Under the smallest burner of a gas hob sits a body that feeds and holds it, and ties the steel top to the tray.

- Datum: burner axis, tray surface z = 0.
- Tray: 4.5 mm holes at (±9.5, 5.5), 3.2 mm holes at (±12, -5); screws come from below.
- Top: underside at z = 46.9, M4 screws on radius 21 at 45° and 225°.
- Gas: 8 mm pipe with olive and M12 x 1 nut, arriving along y; port mouth at y = -30, z = 12.5.
- Jet: M6 x 0.75, seated at z = 21.5 on the axis.
- Loose burner: guided in a 30 mm bore; its venturi, 13 mm outside, reaches down to z = 33.2, and its 3.6 mm peg at x = 16 to z = 41.7.
- Thermocouple and electrode: M6 shanks on radius 30.5, 16 apart, toward +x; the electrode's collar seats at z = 41.9, the thermocouple's from below at z = 38.4, with its nut on z = 41.9.
- Gas-tight at 20 mbar; 200 °C; 100 N push from a screwdriver at the top screws.
- 30,000 a year.

So many interfaces in one body point to a casting, and 30,000 a year pays for a die. I choose A380 aluminium, with only the gas port, jet seat, threads and probe holes machined.

The body is a tapered pot with a wall of 2.5 mm at the mouth, growing to about 3.2 mm at the floor because the bore narrows downward more than the outside does. Under the floor, two feet take M4 screws and two 3 mm pegs locate the cup in the tray. A 4 mm duct runs from the pipe's port to the axis, where it meets the jet's hole.

Two arms lead to the top screws, whose bosses give 10 mm of thread. Ribs that stand 1.5 mm below the arms help to take the screwdriver's push. A 3.5 mm thick ear carries both probes. The hole for the burner's peg widens upward from 4 to 4.8 mm, so the peg finds it.

The part in FreeCAD (millimetres):

```python
"""Small cup."""

from math import asin, atan2, cos, degrees, radians, sin, tan
import FreeCAD as App
import Part
from FreeCAD import Vector

SHEET = 0.8  # top and tray
PAD_H = 4
PAD_Z = PAD_H + SHEET


class Burner:
    def __init__(self, seat_z, bore, screws, screw_r, probe_r, probe_at, peg):
        self.seat_z = seat_z
        self.bore = bore
        self.screws = screws
        self.screw_r = screw_r
        self.probe_r = probe_r
        self.probe_at = probe_at
        self.peg = peg


AUX = Burner(seat_z=52.5, bore=15, screws=2, screw_r=21, probe_r=30.5, probe_at=0, peg=12)
WALL, SCREW_TURN = 2.5, 45  # die castings; first screw, seen from the burner's own x axis
KEY_R, KEY_DEEP, KEY_PLAY = 2, 6, 0.4  # one peg keys the loose burner, which stands aslant until the peg drops into the cup
EAR_T, EAR_OVER, PROBE_APART, PROBE_HOLE, PROBE_NUT = 3.5, 5.5, 16, 6.3, 3
PROBE_SEAL_T = 3
EAR_DROP = SHEET + PROBE_SEAL_T - 1 + PROBE_NUT  # below the burner seat; the top squeezes the probes' seals by 1
PEG_D = 3
PEG_H = 2
PEG_Y = -5
DUCT_Z, DUCT_D, JET_Z, JET_DEEP, JET_THREAD, CUP_FLOOR = 12.5, 4, 21.5, 9, 6, 11
CUP_FEET, BOSS_H, TAPPED, DRILLED = [(-9.5, 5.5), (9.5, 5.5)], 10, 8.5, 10
UNION_X, UNION_THREAD, UNION_DRILL, UNION_SOCKET = 30, 8.5, 10.5, 15  # M12 x 1 port for an 8 mm tube
SEAT_D = 9.8
SEAT_ANGLE = 30
PIPE_D = 8
NUT_BORE = PIPE_D + 0.2
DRILL_POINT = tan(radians(31))
ORIGIN, X_AXIS, Z_AXIS = Vector(0, 0, 0), Vector(1, 0, 0), Vector(0, 0, 1)


def slope(degrees):
    return tan(radians(degrees))


def turned(*profile):
    """A round part from its half section."""
    points = [Vector(r, 0, z) for r, z in profile]
    return Part.Face(Part.makePolygon(points + points[:1])).revolve(ORIGIN, Z_AXIS, 360)


def cone(low_r, high_r, low_z, high_z):
    """An upright cone between two heights."""
    return Part.makeCone(low_r, high_r, high_z - low_z, Vector(0, 0, low_z))


def round_bottom(part, r):
    """The cone with its lower edge rounded."""
    return part.makeFillet(r, [min(part.Edges, key=lambda edge: edge.BoundBox.ZMax)])


def drilled(d, depth, thread=0, tapped=0):
    """A hole down from z = 0 that ends in the drill's point."""
    mouth = [(thread / 2, 0), (thread / 2, -tapped), (d / 2, -tapped)] if thread else [(d / 2, 0)]
    return turned((0, 0), *mouth, (d / 2, -depth), (0, -depth - d / 2 * DRILL_POINT))


def outline(length, width, z, corner=0):
    """A rectangle around the z axis, with round corners if asked."""
    x, y = length / 2 - corner, width / 2 - corner
    corners = [(x, y), (-x, y), (-x, -y), (x, -y)]
    if not corner:
        return Part.makePolygon([Vector(px, py, z) for px, py in corners + corners[:1]])
    arcs = [
        Part.makeCircle(corner, Vector(px, py, z), Z_AXIS, 90 * k, 90 * k + 90)
        for k, (px, py) in enumerate(corners)
    ]
    edges = []
    for arc, following in zip(arcs, arcs[1:] + arcs[:1]):
        start = arc.valueAt(arc.LastParameter)
        end = following.valueAt(following.FirstParameter)
        edges += [arc, Part.makeLine(start, end)]
    return Part.Wire(edges)


def tapered(length, width, depth, corner=0):
    """A bar down from z = 0 with 2 degrees of draft."""
    draft = depth * slope(2)
    top = outline(length, width, 0, corner)
    bottom = outline(length - 2 * draft, width - 2 * draft, -depth, corner - draft if corner else 0)
    return Part.makeLoft([bottom, top], True, True)


def at(part, points):
    """Copies of the part at points in plan."""
    # each seam faces the cup's axis, so that it stays off the outer faces
    return [
        part.rotated(ORIGIN, Z_AXIS, degrees(atan2(-y, -x))).translated(Vector(x, y, 0))
        for x, y in points
    ]


SEAT_Z = UNION_DRILL + (11 - SEAT_D) / 2 * DRILL_POINT  # depth of the cone's mouth in a port
SEAT_H = SEAT_D / 2 / slope(SEAT_ANGLE)  # from there to its apex


def union_port(duct):
    """Thread, cone for the olive, socket for the tube, and the duct behind them."""
    seat = turned((0, -SEAT_Z), (SEAT_D / 2, -SEAT_Z), (0, -SEAT_Z - SEAT_H))
    return (
        drilled(11, UNION_DRILL, 12, UNION_THREAD)
        .fuse(seat)
        .fuse(drilled(NUT_BORE, UNION_SOCKET))
        .fuse(drilled(DUCT_D, duct))
        .removeSplitter()
    )


def polar(r, angle):
    return r * cos(radians(angle)), r * sin(radians(angle))


def screws(b):
    return [polar(b.screw_r, SCREW_TURN + 360 * k / b.screws) for k in range(b.screws)]


def probes(b):
    """Thermocouple and electrode."""
    half = degrees(asin(PROBE_APART / 2 / b.probe_r))
    return [polar(b.probe_r, b.probe_at + side * half) for side in (-1, 1)]


def key(b):
    """The loose burner's peg, toward the probes."""
    return [polar(b.bore + 1, b.probe_at)]


def pegs(b):
    return [(side * b.peg, PEG_Y) for side in (-1, 1)]


CUP_UNION = App.Placement(Vector(0, -UNION_X, DUCT_Z), App.Rotation(X_AXIS, 90))  # z points out of the port


def cup_casting(b):
    ear, top, outer = b.seat_z - EAR_DROP - PAD_Z, b.seat_z - SHEET - PAD_Z, b.bore + WALL + 0.2
    floor = CUP_FLOOR + WALL
    cup = round_bottom(cone(outer - 0.8, outer, CUP_FLOOR, ear), 1.5)
    cup = (
        cup.fuse(cone(outer, outer - 0.2, ear, top))
        .fuse(at(cone(4.5, 4.35, ear, top), screws(b)))
        .fuse(at(cone(4.25, 4.5, top - BOSS_H, ear), screws(b)))
        .fuse(at(cone(4.7, 4.55, ear, top), key(b)))
        .removeSplitter()
    )

    # arms to the screws, and the ear for both probes
    arm = tapered(b.screw_r, 8, EAR_T).translated(Vector(b.screw_r / 2, 0, ear))
    # ribs that take the screwdriver's push
    rib = tapered(b.screw_r, 3.2, ear - top + BOSS_H).translated(Vector(b.screw_r / 2, 0, ear))
    for k in range(b.screws):
        angle = SCREW_TURN + 360 * k / b.screws
        cup = cup.fuse(arm.rotated(ORIGIN, Z_AXIS, angle))
        cup = cup.fuse(rib.rotated(ORIGIN, Z_AXIS, angle)).removeSplitter()
    ear_length = b.probe_r + EAR_OVER
    probe_ear = tapered(ear_length, PROBE_APART + 12, EAR_T, 5).translated(Vector(ear_length / 2, 0, ear))
    cup = cup.fuse(probe_ear.rotated(ORIGIN, Z_AXIS, b.probe_at)).removeSplitter()

    bore = round_bottom(cone(b.bore - 1.2, b.bore, floor, top), 1.5)
    cup = cup.cut(bore).cut(at(cone(KEY_R, KEY_R + KEY_PLAY, top - KEY_DEEP + 0.3, top), key(b)))

    # jet boss and feet
    cup = cup.fuse(cone(5.3, 4.8, CUP_FLOOR + 1, JET_Z)).removeSplitter()
    foot_of_jet = App.BoundBox(-6, -6, floor - 0.1, 6, 6, floor + 0.1)
    cup = cup.makeFillet(1, [edge for edge in cup.Edges if foot_of_jet.isInside(edge.BoundBox)])
    cup = (
        cup.fuse(at(cone(4, 4.35, 0, CUP_FLOOR + 1), CUP_FEET))
        .fuse(at(cone(2.4, 2.75, 0, CUP_FLOOR + 1), pegs(b)))
        .fuse(at(cone(PEG_D / 2 - 0.2, PEG_D / 2, -PEG_H, 0), pegs(b)))
    )

    # union boss and gas duct
    boss = turned((0, 0), (8, 0), (8.4, -UNION_SOCKET), (4.3, -UNION_SOCKET - 5.5), (4.3, -UNION_X - 3), (0, -UNION_X - 5))
    boss.Placement = CUP_UNION
    return cup.fuse(boss).removeSplitter()


def make_cup(b):
    cup = cup_casting(b)
    ear = b.seat_z - EAR_DROP - PAD_Z
    for places, d in ((screws(b), 4), (probes(b), PROBE_HOLE)):
        cup = cup.cut(at(Part.makeCylinder(d / 2, 2 * BOSS_H, Vector(0, 0, ear - BOSS_H)), places))
    foot_hole = drilled(3.3, DRILLED, 4, TAPPED).rotated(ORIGIN, X_AXIS, 180)
    cup = cup.cut(at(foot_hole, CUP_FEET))
    # the jet hole's seam faces the duct
    jet_hole = drilled(5.2, JET_DEEP, 6, JET_THREAD).rotated(ORIGIN, Z_AXIS, -90)
    cup = cup.cut(jet_hole.translated(Vector(0, 0, JET_Z)))
    port = union_port(UNION_X)
    port.Placement = CUP_UNION
    return cup.cut(port).removeSplitter()


result = make_cup(AUX)
Part.show(result)
```
